At the tail of a racing drone, one part has to carry the radio receiver, its two aerials and the video antenna. It fits on two 5 mm standoffs at x = −32.5, y = ±12 from the frame centre, directly under a roof plate with lobes of 4.5 mm radius round those standoffs.

The receiver is 16 × 11 × 3.2 mm and lies between the standoffs on 10 × 10 mm tape. Positions 6 mm below the roof plate are: video antenna at x = −44.5, leaning 20° back, with a 4 mm stem 6 mm long and a lead from below; aerial tubes, 3.6 mm across, at x = −37.6, y = ±12.6, rising 55° and splayed 27° outward from straight back. Parts weigh a few grams, but crashes jerk them. Make 200 a year.

Three sockets at odd angles on one small body would need several settings on a mill, but print in one run. The holder is solid PETG, built on its flat underside.

Two 8 mm bosses, 6 mm high, slide on the standoffs. Their bores are reamed to 4.9 mm, as a print can miss by more than the 0.1 mm of squeeze, and slit by 1 mm toward the middle, since PETG stretches little; an estimated 25 N of grip is still to be tested. A 4 mm bar joins them. Ahead of it, a shelf 1.2 mm thick and 11 mm wide takes the receiver, which clears each boss by 2.5 mm.

The video antenna stands in a 12 mm collar, 7 mm long. The lead's entry is chamfered by 0.6 mm so that no sharp edge cuts it. Each aerial tube sits in a 6.3 mm socket, on a step with a 2 mm wire hole below. All three sockets have 0.3 mm of play and are glued, because a tight push fit could crack PETG. The aerial sockets lean away from the roof plate's lobes and clear them by about 0.9 mm; the program's cut of 4.8 mm radius above the bosses guards that room and removes nothing as drawn.

The part in CadQuery (millimetres):

```python
"""Antenna holder."""

import math
import cadquery as cq

STANDOFF_D = 5
REAR_POST = (-32.5, 12)
REAR_LOBE = 4.5
RECEIVER_SIZE = (16, 11, 3.2)
SLIT_W = 1
HOLDER_H, HOLDER_D, HOLDER_BAR = 6, 8, (-38.5, 4)
HOLDER_BORE = STANDOFF_D - 0.1  # reamed; the two slit bosses together grip with an estimated 25 N
SHELF_END, SHELF_T = -24.5, 1.2
AERIAL_FOOT, AERIAL_RISE, AERIAL_SPLAY = (-37.6, 12.6), 55, 27
AERIAL_D = 3.6
AERIAL_SOCKET = 9
AERIAL_SEAT = 3.5
AERIAL_SOCKET_D = 6.3
ANTENNA_X, ANTENNA_LEAN, ANTENNA_COLLAR = -44.5, 20, (12, 7)
ANTENNA_STEM = 4
COAX_MOUTH = 0.6  # no sharp edge where the antenna's lead enters
SOCKET_PLAY = 0.3  # on diameter; a tight push fit could crack PETG, so aerial tubes and antenna are glued in


def polar(r, angle):
    return (r * math.cos(math.radians(angle)), r * math.sin(math.radians(angle)))


def pair(point):
    return [(point[0], -point[1]), (point[0], point[1])]


def aerial_plane(side):
    """On the underside of the holder, looking up a receiver aerial."""
    flat, rise = polar(1, AERIAL_RISE)
    back, out = polar(flat, AERIAL_SPLAY)
    return cq.Plane(origin=(AERIAL_FOOT[0], side * AERIAL_FOOT[1], 0), normal=(-back, side * out, rise))


def antenna_plane():
    return cq.Plane(origin=(ANTENNA_X, 0, 0), normal=(-polar(1, ANTENNA_LEAN)[1], 0, polar(1, ANTENNA_LEAN)[0]))


collar_d, collar_h = ANTENNA_COLLAR
holder = (
    cq.Workplane("XY")
    .center(HOLDER_BAR[0] + 0.5, 0)
    .slot2D(2 * REAR_POST[1] + HOLDER_BAR[1], HOLDER_BAR[1], 90)
    .extrude(HOLDER_H)
)
holder = holder.union(cq.Workplane("XY").pushPoints(pair(REAR_POST)).circle(HOLDER_D / 2).extrude(HOLDER_H))
holder = holder.union(
    cq.Workplane("XY", origin=(HOLDER_BAR[0], 0, 0))
    .box(SHELF_END - HOLDER_BAR[0], RECEIVER_SIZE[1], SHELF_T, centered=(False, True, False))  # the receiver's shelf
)
for plane, d, length in (
    (antenna_plane(), collar_d, collar_h),
    *[(aerial_plane(side), AERIAL_SOCKET_D, AERIAL_SOCKET) for side in (-1, 1)],
):
    holder = holder.union(cq.Workplane(plane).workplane(offset=-d / 2).circle(d / 2).extrude(d / 2 + length))
holder = holder.cut(cq.Workplane("XY").rect(200, 200).extrude(-50))

top = cq.Workplane("XY", origin=(0, 0, HOLDER_H))
holder = holder.cut(
    top.pushPoints(pair(REAR_POST)).circle(REAR_LOBE + 0.3).extrude(HOLDER_H)  # guards the roof plate's room; removes nothing as drawn
)
holder = holder.copyWorkplane(top).pushPoints(pair(REAR_POST)).hole(HOLDER_BORE)
holder = holder.cut(
    cq.Workplane("XY")
    .pushPoints(pair((REAR_POST[0], REAR_POST[1] - HOLDER_D / 2)))
    .rect(SLIT_W, HOLDER_D / 2)
    .extrude(HOLDER_H)  # slits, toward the middle
)

holder = holder.cut(cq.Workplane(antenna_plane()).cylinder(3 * collar_h, (ANTENNA_STEM + SOCKET_PLAY) / 2))
holder = holder.edges(
    cq.selectors.BoxSelector(
        (ANTENNA_X - ANTENNA_STEM, -ANTENNA_STEM, -1),
        (ANTENNA_X + ANTENNA_STEM, ANTENNA_STEM, 1),
        boundingbox=True,
    )
).chamfer(COAX_MOUTH)
for side in (-1, 1):
    holder = (
        holder.copyWorkplane(cq.Workplane(aerial_plane(side)).workplane(offset=AERIAL_SOCKET))
        .pushPoints([(0, 0)])
        .cboreHole(2, AERIAL_D + SOCKET_PLAY, AERIAL_SOCKET - AERIAL_SEAT, AERIAL_SOCKET + 2)
    )

result = holder
```
